Lower body and dirt bin of a pool-floor robot. Datum: pool floor z = 0, robot's centre, nose toward −y.

- The cover's edge meets it at z = 58, outline 337 × 395 mm; cover hooks at nose and tail reach 2.4 mm inside the outline at z = 44. The cover's tabs are 50 mm wide there, and 30 mm at the sides.
- An eight-sided housing, 189 × 100 mm at z = 14 and widening 0.7° a side, stands through the middle.
- Wheel forks turn on 9 mm stems at (0, ±161) and (±136.5, 0): crown 40 mm across, top z = 60.5, stem top z = 80, nose fork 2 mm higher. End forks turn ±20° in 5° clicks (teeth at radius 16 to 19.5 mm) after a 1.2 mm pull against a 12 mm spring, 8 mm long as fitted, round the top of the stem; a 4 mm peg at radius 11.5 mm limits them and locks the side forks.
- A flat filter, 4 mm thick, lies at z = 64.5. Its notches round the stems are 50 mm wide at the nose and 36 mm at the tail and sides.
- Brush strips, 70 × 11 mm and 5.5 mm high, at (89, 68) and (−89, −68), each with two clips and 2 mm foam pads on top.
- A silicone flap on the bin's side of each water inlet, held by three 3 mm studs 32 mm apart.
- Draws in 45 l/min at each brush; holds 2.5 litres of debris.
- Hangs from the cover with 110 N.
- 30,000 a year.

The bin, the chassis and the water inlets can be one moulding, so I make them one, in PC-ABS for knocks against walls and steps. The general wall is 3.5 mm, and the tool parts at the cover's edge.

A slot of 84 × 22 mm lies beside each brush; 45 l/min passes it at 0.4 m/s. Above it a hood turns the water inward over a sill 12 mm higher than the tray's underside. That is 8.5 mm above the bin's floor, and 2.5 litres of dirt lie about 38 mm deep, so the sill alone does not keep them in. The hood's mouth therefore leans, as a seat for the silicone flap: the water lifts it, and the dirt presses it shut.

Four wells take the wheels. Their roofs carry the stem bosses, with notches every 5° for the end forks and an arc that ends their swing. A collar stands round the housing with 0.6 mm of play and a chamfered mouth to guide it in. An upright ring inside the rim carries the filter. What remains below the filter is about 65,000 mm² × 47 mm, or 3 litres. At nose and tail a raked lip takes the cover's hooks.

CAD program (CadQuery, mm):

```python
"""Tray."""

import math
import cadquery as cq

WALL = 3.5  # the general wall
SEAM = 58  # where the cover, here called the shell, meets the tray
LEAN = 0.07  # the side wall leans in by this much a millimetre
PLAN = [(0, -198), (30, -198), (60, -197.3), (86, -194.5), (108, -187), (126, -173.5), (140, -156), (150, -136), (157, -114), (161.5, -88), (164.5, -55),
        (167, -15), (168.3, 30), (168, 72), (166.5, 108), (161.5, 140), (149, 164), (131, 181), (110, 191), (86, 195), (58, 196.6), (28, 197), (0, 197)]
LAP_H, LAP_IN, LAP_PLAY = 3, 1.8, 0.25  # half lap between shell and tray
SIDES = {"nose": (0, 198), "tail": (180, 197), "left": (90, 167.5), "right": (270, 167.5)}  # heading from the nose, and reach of the wall
LATCHES = ("nose", "tail")
TAB_W = 50
TAB_END = 41
TAB_NOTCH = 54
HOOK_IN, LIP_IN = 2.4, 0.8  # how far inside the outline the cover's hooks reach, and the outer face of the tray's lip lies
HOOK_Z, HOOK_RAKE = 44, 10  # hook and lip are raked, so that the tray's weight draws them together
LATCH_PLAY = 0.5  # over each hook, so that it snaps in even when the shell stands on the filter
GUIDE_NOTCH = 35
GUIDE_T = 2.5
GUIDE_IN = 1.9
GUIDE_PLAY = 0.3
FLOOR_Z = 14
BOWL = [(FLOOR_Z, 22, 46, 22), (17.5, 15.5, 36, 14.5), (24, 10, 25, 9), (32, 6, 15, 5.3), (41, 3, 6, 2.6), (50, 0.8, 0.8, 0.8)]
ROOF_Z, ARCH_Z, LEDGE_Z, LEDGE_IN = 61, 50, 57.5, 6  # a wheel well's roof, its mouth, and the step under the shell's edge
DECK_Z = ROOF_Z + WALL  # the filter's seat
SEAT_IN, SEAT_T = 9, 2.2
COLLAR_T, COLLAR_LEAD = 4.4, 3.3  # the wall round the drive housing, and the depth of its lead-in
WELLS = {"nose": (97, 132, 37.5, 31, 11), "tail": (97, 132, 37.5, 31, 11), "left": (110, 113, 36.5, 33, 8), "right": (110, 113, 36.5, 33, 8)}
WELL_ROOF_R = 2.5
SLOT_X, SLOT_W, SLOT_IN, SLOT_OUT = 89, 84, 76.5, 98.5
MOUTH_LOW, MOUTH_TOP, MOUTH_LEAN = 26, 46, 7  # the throat's mouth
VALVE_TAB = 9
STUD_D = 3
STUDS = (-32, 0, 32)
VALVE_ROOT = (SLOT_IN - WALL + 0.5 + MOUTH_LEAN, MOUTH_TOP)
BRUSH_Y, BRUSH_L, BRUSH_W, BRUSH_H, BRUSH_ROOF = 68, 70, 11, 5.5, 2.5
CLIP_X = 33.8
CLIP_W = 4
GASKET_T = 2
GASKET_SQUEEZE = 0.65
POCKET_H = BRUSH_H + GASKET_T - GASKET_SQUEEZE
END_WHEEL_Y, SIDE_WHEEL_X = 161, 136.5
STEM_D = 9
STEM_TOP = 80
STEM_BOSS = 16
CROWN_D = 40
PEG_X, PEG_D = 11.5, 4  # it stops an end fork and locks a side fork
SWIVELS = ("nose", "tail")
SWING, CLICK, FORK_PULL = 20, 5, 1.2  # degrees to each side and from notch to notch
TEETH, TOOTH_R, TOOTH_H, TOOTH_W, TOOTH_TIP = 3, (16, 19.5), 0.7, 1.1, 0.25  # at the crown's front and at its back
SPRING_D = 12
SPRING_L = 8
SPRING_Z = STEM_TOP - SPRING_L
ROCK = 2  # the nose wheel stands so much higher: the jet rocks the robot on its side wheels, and only the end that leads steers
FORKS = {"nose": (0, -END_WHEEL_Y, ROCK, 180), "tail": (0, END_WHEEL_Y, 0, 180), "left": (SIDE_WHEEL_X, 0, 0, 0), "right": (-SIDE_WHEEL_X, 0, 0, 180)}
FILTER_H = 4
FILTER_NOTCHES, FILTER_PLAY = {"nose": 25, "tail": 18, "left": 18, "right": 18}, 0.7
FILTER_TOP = DECK_Z + FILTER_H
PANEL_X, PANEL_Y, PANEL_FLAT_X, PANEL_FLAT_Y, PANEL_R = 94.5, 50, 61, 12, 5
CASE_DRAFT = 0.7
CASE_PLAY = 0.6


def slope(degrees):
    return math.tan(math.radians(degrees))


def bodies(shapes):
    """Several shapes on one workplane, to be joined or cut in one go."""
    return cq.Workplane().newObject(list(shapes))


def post(x, y, z0, z1, d, draft=0.6):
    """A round boss or core pin that is d across at z0 and widens toward z1 by its draft."""
    place = cq.Location(cq.Plane((x, y, z0), (1, 0, 0), (0, 0, z1 - z0)))
    if not draft:
        return cq.Solid.makeCylinder(d / 2, abs(z1 - z0)).moved(place)
    return cq.Solid.makeCone(d / 2, d / 2 + abs(z1 - z0) * slope(draft), abs(z1 - z0)).moved(place)


def rib(a, b, z0, z1, t, draft=0.6):
    """A straight rib from a to b that is t thick at z0 and thickens toward z1."""
    run, grow = cq.Vector(*b) - cq.Vector(*a), abs(z1 - z0) * slope(draft)
    place = cq.Location(cq.Plane((*a, z0), run, (0, 0, z1 - z0)))
    wedge = cq.Solid.makeWedge(run.Length, abs(z1 - z0), t, -grow, -grow, run.Length + grow, t + grow)
    return wedge.moved(place * cq.Location((0, t / 2, 0), (1, 0, 0), 90))


def rounded(points, radius, grow=0.0):
    """The face of a convex outline that runs anticlockwise, grown all round, with round corners."""
    points, moved = [cq.Vector(*p) for p in points], []
    for before, point, after in zip(points[-1:] + points, points, points[1:] + points[:1]):
        a, b = (cq.Vector(w.y, -w.x).normalized() for w in (point - before, after - point))
        moved.append(point + (a + b) * (grow / (1 + a.dot(b))))
    face = cq.Face.makeFromWires(cq.Wire.makePolygon(moved, close=True))
    return face.fillet2D(max(radius + grow, 0.5), face.Vertices())


def drafted(points, radius, grow, z0, z1, draft):
    """Such an outline from z0 up to z1, widening on the way by its draft."""
    more = (z1 - z0) * slope(draft)
    face = rounded(points, max(radius, 0.5 - grow - min(more, 0)), grow + max(more, 0))
    body = cq.Solid.extrudeLinear(face, cq.Vector(0, 0, z1 - z0), abs(draft))
    if draft > 0:
        return body.mirror("XY").translate(cq.Vector(0, 0, z1))
    return body.translate(cq.Vector(0, 0, z0))


def oblong(length, width, x=0.0, y=0.0):
    return [(x + sx * length / 2, y + sy * width / 2) for sx, sy in ((-1, -1), (1, -1), (1, 1), (-1, 1))]


def sweep_x(profile, x0, x1):
    """A profile of (distance toward the nose, height), drawn from x0 to x1."""
    return cq.Workplane("YZ", origin=(x0, 0, 0)).polyline([(-r, z) for r, z in profile]).close().extrude(x1 - x0).val()


def turned(shape, heading):
    return shape.rotate(cq.Vector(0, 0, 0), cq.Vector(0, 0, 1), heading)


def ring(half, z, side=0.0, nose=None, tail=None):
    """A closed outline at height z through the points of its +x half, drawn in by so much at the sides, the nose and the tail."""
    points = [cq.Vector(x, y, z) for x, y in half] + [cq.Vector(-x, y, z) for x, y in half[-2:0:-1]]
    first = len(half) - 5
    points, moved = points[first:] + points[:first], []
    for before, point, after in zip(points[-1:] + points, points, points[1:] + points[:1]):
        way = (point - before).normalized() + (after - point).normalized()
        out = cq.Vector(way.y, -way.x).normalized()
        end = nose if out.y < 0 else tail
        moved.append(point - out * (side * out.x ** 2 + (side if end is None else end) * out.y ** 2))
    run = [0.0]
    for a, b in zip(points, points[1:] + points[:1]):
        run.append(run[-1] + (b - a).Length)
    step, curve = 4, cq.Edge.makeSpline(moved, periodic=True, parameters=run)._geomAdaptor()  # so many points to a patch of the wall
    return cq.Wire.assembleEdges([
        cq.Edge.makeSpline((moved * 2)[k:k + step + 1], tangents=[cq.Vector(curve.DN(run[j], 1)) for j in (k, k + step)],
                           parameters=run[k:k + step + 1], scale=False)
        for k in range(0, len(moved), step)])


def band(z0, in0, z1, in1, half=PLAN):
    """The plan between two heights, drawn in by so much at each."""
    return cq.Solid.makeLoft([ring(half, z0, in0), ring(half, z1, in1)], True)


def opened(body, z):
    """A body's faces without its level face at height z, and the outline of that one."""
    level = next(f for f in body.Faces() if f.geomType() == "PLANE" and all(abs(v.Z - z) < 1e-3 for v in f.Vertices()))
    return [f for f in body.Faces() if not f.isSame(level)], level.outerWire()


def knit(faces, *rims):
    """The solid that these faces enclose; each rim is the outer and the inner outline of a level face that joins them."""
    return cq.Solid.makeSolid(cq.Shell.makeShell([*faces, *(cq.Face.makeFromWires(outer, [inner]) for outer, inner in rims)]))


def bowl(sink=0.0):
    """The tray's outer body below its upright band, or the room that lies sink inside it."""
    rings = []
    for k, (z, *insets) in enumerate(BOWL[:-1]):
        above, below = BOWL[k + 1], BOWL[max(k - 1, 0)]
        flare = [(p - q) / (above[0] - below[0]) for p, q in zip(below[1:], above[1:])]
        lift = sink if k == 0 else sink * flare[0] / math.hypot(1, flare[0])
        rings.append(ring(PLAN, z + lift, *(d + sink * math.hypot(1, f) - lift * f for d, f in zip(insets, flare))))
    return cq.Solid.makeLoft(rings + [ring(PLAN, BOWL[-1][0], BOWL[-1][1] + sink)])


def upright(z0, in0, z1, in1):
    """The side faces of the plan between two heights, and their lower and upper outlines."""
    body = band(z0, in0, z1, in1)
    return [f for f in body.Faces() if f.geomType() != "PLANE"], opened(body, z0)[1], opened(body, z1)[1]


def catch_z(name, r):
    """How high a hook's raked face lies, so far out."""
    return HOOK_Z - (r - SIDES[name][1] + HOOK_IN) * slope(HOOK_RAKE)


def well(name, grow=0.0):
    """A wheel well, or the body that is a wall of thickness grow larger."""
    heading, reach = SIDES[name]
    low_r, top_r, low_half, top_half, corner = WELLS[name]
    rise, low, top = ROOF_Z - FLOOR_Z, FLOOR_Z - 2, ROOF_Z + grow
    lean, taper = (top_r - low_r) / rise, (low_half - top_half) / rise
    back = lambda z: low_r + lean * (z - FLOOR_Z) - grow * math.hypot(1, lean)
    half = lambda z: low_half + grow - taper * (z - FLOOR_Z)
    z0, z1 = low - 1, top + 1
    flanks = cq.Workplane("XZ").polyline([(-half(z0), z0), (half(z0), z0), (half(z1), z1), (-half(z1), z1)]).close().extrude(reach + 20)
    step, ledge = reach - LEDGE_IN - WALL + grow, LEDGE_Z - WALL + grow  # the roof steps down under the shell's edge
    mouth = [(reach + 20, ledge)] if grow else [(reach - 4.6, ledge), (reach - 4.4, ARCH_Z), (reach + 20, ARCH_Z)]
    hollow = (
        cq.Workplane(obj=sweep_x([(back(low), low), (reach + 10, low), (reach + 10, top), (back(top), top)], -50, 50))
        .intersect(flanks)
        .faces(">Y").edges("not |X").fillet(corner + grow)
        .faces(">Z").edges("not <Y").fillet(WELL_ROOF_R + grow * 0.8)
        .cut(bodies([sweep_x([(step - 0.2, top + 1), (step, ledge), *mouth, (reach + 20, top + 1)], -60, 60)]))
    )
    return turned(hollow.val(), heading)


def throat(outside):
    """The hood over the rear suction slot, or the passage in it."""
    grow = WALL * outside
    low, top, bend = FLOOR_Z + (1 if outside else -1), MOUTH_TOP - WALL + grow, 8 + grow
    seat = SLOT_IN - WALL + 0.5
    mouth = [(seat + MOUTH_LEAN, top), (seat, MOUTH_LOW), (seat - 0.3, low)] if outside else [(seat - 2, top), (seat - 2, MOUTH_LOW), (SLOT_IN + 0.3, MOUTH_LOW), (SLOT_IN, low)]
    hood = (
        cq.Workplane("YZ")
        .polyline([(SLOT_OUT + grow, low), (SLOT_OUT + grow - 1.5, top), *mouth]).close()
        .extrude(200)
        .faces(">Z").edges(">Y").fillet(bend)
        .intersect(bodies([drafted(oblong(SLOT_W, 120, SLOT_X, SLOT_IN), 2, grow, low, top + 1, -1)]))
    )
    return hood.val()


PANEL = [(PANEL_X, -PANEL_FLAT_Y), (PANEL_X, PANEL_FLAT_Y), (PANEL_FLAT_X, PANEL_Y), (-PANEL_FLAT_X, PANEL_Y),
         (-PANEL_X, PANEL_FLAT_Y), (-PANEL_X, -PANEL_FLAT_Y), (-PANEL_FLAT_X, -PANEL_Y), (PANEL_FLAT_X, -PANEL_Y)]


def octagon(grow, z0, z1, draft):
    return drafted(PANEL, PANEL_R, grow, z0, z1, draft)


def steering_groove(name, grow, z0, z1):
    """The arc for an end fork's peg, or the round hole that locks a side fork's."""
    x, y, lift, heading = FORKS[name]
    half = (PEG_D + 0.3) / 2 + grow
    if name in SWIVELS:
        end, inner, outer = math.radians(SWING - 0.75), PEG_X - half, PEG_X + half
        at = lambda r, a, along=0.0: (r * math.cos(a) - along * math.sin(a), r * math.sin(a) + along * math.cos(a))
        groove = (
            cq.Workplane()
            .moveTo(*at(inner, -end))
            .threePointArc((inner, 0), at(inner, end))
            .threePointArc(at(PEG_X, end, half), at(outer, end))
            .threePointArc((outer, 0), at(outer, -end))
            .threePointArc(at(PEG_X, -end, -half), at(inner, -end))
            .close()
        )
    else:
        groove = cq.Workplane().center(PEG_X, 0).circle(half)
    return turned(groove.extrude(z1 - z0).val(), heading).translate(cq.Vector(x, y, z0 + lift))


def teeth(count, play=0.0):
    """So many radial teeth at the front and at the back of a fork's crown; with play, their notches."""
    below, flank = 0.2, (TOOTH_W - TOOTH_TIP) / 2 / TOOTH_H
    half = [(TOOTH_W / 2 + below * flank + play / 10, ROOF_Z - below), (TOOTH_TIP / 2, ROOF_Z + TOOTH_H + play / 6)]
    tooth = sweep_x(half + [(-u, z) for u, z in half[::-1]], TOOTH_R[0] - play, TOOTH_R[1] + play)
    return [turned(tooth, side + CLICK * (k - (count - 1) / 2)) for side in (90, 270) for k in range(count)]


def stem_boss(name):
    """The boss round a fork's stem, with the fins that lead the filter's notch home. The fork's washer stops on its top."""
    x, y, lift, _ = FORKS[name]
    top, half = STEM_TOP + lift - (FORK_PULL if name in SWIVELS else 0.3), FILTER_NOTCHES[name] - FILTER_PLAY - 0.15
    taper = math.degrees(math.atan2(half - STEM_BOSS / 2, top - 0.5 - FILTER_TOP))
    fins = rib((-half, 0), (half, 0), top, DECK_Z - 1, 2).intersect(post(0, 0, top - 0.5, DECK_Z - 2, STEM_BOSS - 0.4, taper))
    return [post(x, y, top, DECK_Z - 1, STEM_BOSS), turned(fins, SIDES[name][0]).translate(cq.Vector(x, y, 0))]


def brush_pocket(grow):
    low = FLOOR_Z + (1 if grow else -1)
    return drafted(oblong(BRUSH_L, BRUSH_W, SLOT_X, BRUSH_Y), 0.5, 0.35 + grow, low, FLOOR_Z + POCKET_H + grow, -1)


def tab_notch(name):
    """The tray's notch for a tab. Behind a latch the wall stays, as a ramp for the hooks."""
    heading, reach = SIDES[name]
    if name in LATCHES:
        half, back = TAB_NOTCH / 2, [(reach - LIP_IN, TAB_END), (reach - LIP_IN, HOOK_Z + 0.3), (reach - HOOK_IN - 0.3, SEAM), (reach - 3.3, SEAM + LAP_H), (reach - 3.3, DECK_Z)]
    else:
        half, back = GUIDE_NOTCH / 2, [(reach - GUIDE_IN - GUIDE_T - GUIDE_PLAY - (z - SEAM) * slope(0.6), z) for z in (ARCH_Z - 2, DECK_Z)]
    return turned(sweep_x(back + [(reach + 12, z) for _, z in (back[-1], back[0])], -half, half), heading)


def catch_lip(name):
    heading, reach = SIDES[name]
    profile = [(reach + 1, ARCH_Z + 3), (reach - 3, ARCH_Z + 3), (reach - 4.4, ARCH_Z)] + [(r, catch_z(name, r) + LATCH_PLAY) for r in (reach - HOOK_IN - 0.7, reach + 1)]
    return turned(sweep_x(profile, 2 - TAB_W / 2, TAB_W / 2 - 2), heading)


pair = lambda shape: [shape, turned(shape, 180)]
(knee, inset), tongue, lap_in = BOWL[-1][:2], SEAM + LAP_H - 0.3, LAP_IN + LAP_PLAY
seat_out, seat_in = upright(FLOOR_Z, SEAT_IN - 0.5, DECK_Z, SEAT_IN), upright(FLOOR_Z, SEAT_IN + SEAT_T + 0.5, DECK_Z, SEAT_IN + SEAT_T)
rim_out, _, edge = upright(knee, inset, SEAM, 0.4)
lap, lap_foot, lap_top = upright(SEAM, lap_in, tongue, lap_in + LEAN * LAP_H)
rim_in, _, mouth = upright(knee, inset + WALL, tongue, WALL + 0.4)
over, _, over_top = upright(tongue, WALL + 0.4, DECK_Z + 20, 0)
room = (
    cq.Workplane(obj=knit([*opened(bowl(WALL), knee)[0], *rim_in, *over, cq.Face.makeFromWires(over_top)]))
    .cut(bodies(well(name, WALL) for name in WELLS))
    .cut(knit(seat_out[0] + seat_in[0], (seat_out[1], seat_in[1]), (seat_out[2], seat_in[2])))  # the filter's seat
)
inside = [f for f in room.val().Faces() if all(v.Z < DECK_Z + 1 for v in f.Vertices())]
clips = (
    cq.Workplane(origin=(0, 0, FLOOR_Z + POCKET_H - 1))
    .pushPoints([(end * SLOT_X + s * (CLIP_X - 0.95), end * BRUSH_Y) for end in (-1, 1) for s in (-1, 1)])
    .box(2.2, CLIP_W + 0.6, BRUSH_ROOF + 2, centered=(True, True, False))
)
tray = (
    cq.Workplane(obj=knit(opened(bowl(), knee)[0] + rim_out + lap + inside, (edge, lap_foot), (lap_top, mouth)))
    .union(bodies([octagon(CASE_PLAY + COLLAR_T, FLOOR_Z + 1, DECK_Z, -CASE_DRAFT), *pair(throat(True)), *pair(brush_pocket(BRUSH_ROOF))]))
    .union(bodies([post(*FORKS["nose"][:2], DECK_Z + ROCK, DECK_Z - 1, CROWN_D + 6.5, 20)]))  # a dome over the nose fork
    .union(bodies(part for name in FORKS for part in stem_boss(name)))
    .union(bodies(steering_groove(name, 2, DECK_Z - 2, DECK_Z + 2) for name in FORKS))
    .cut(bodies(well(name) for name in WELLS))
    .union(bodies(catch_lip(name) for name in LATCHES))
    .cut(bodies(tab_notch(name) for name in SIDES))
    .cut(bodies([octagon(CASE_PLAY, FLOOR_Z - 1, DECK_Z + 1, CASE_DRAFT), *pair(throat(False)), *pair(brush_pocket(0))]))
    .cut(bodies([octagon(CASE_PLAY + 0.4, DECK_Z - COLLAR_LEAD, DECK_Z + 1, 30), post(*FORKS["nose"][:2], ROOF_Z + ROCK, ROOF_Z - 1, CROWN_D + 1.5, 20)]))
    .cut(bodies(hole for x, y, lift, _ in FORKS.values() for hole in (post(x, y, ROOF_Z + lift, SPRING_Z + lift, STEM_D + 0.3, -0.55),
                                                                     post(x, y, SPRING_Z + lift, STEM_TOP + lift, SPRING_D + 0.6))))
    .cut(bodies(notch.translate(cq.Vector(x, y, lift)) for name, (x, y, lift, _) in FORKS.items()
                for notch in teeth(TEETH + (2 * SWING // CLICK if name in SWIVELS else 0), 0.3)))
    .cut(bodies(hole for at in STUDS for hole in pair(post(SLOT_X + at, VALVE_ROOT[0] + VALVE_TAB / 2, MOUTH_TOP - WALL - 1, MOUTH_TOP + 1, STUD_D, 0))))
    .cut(bodies(steering_groove(name, 0, ROOF_Z, DECK_Z) for name in FORKS))
    .cut(clips)
)

result = tray
```
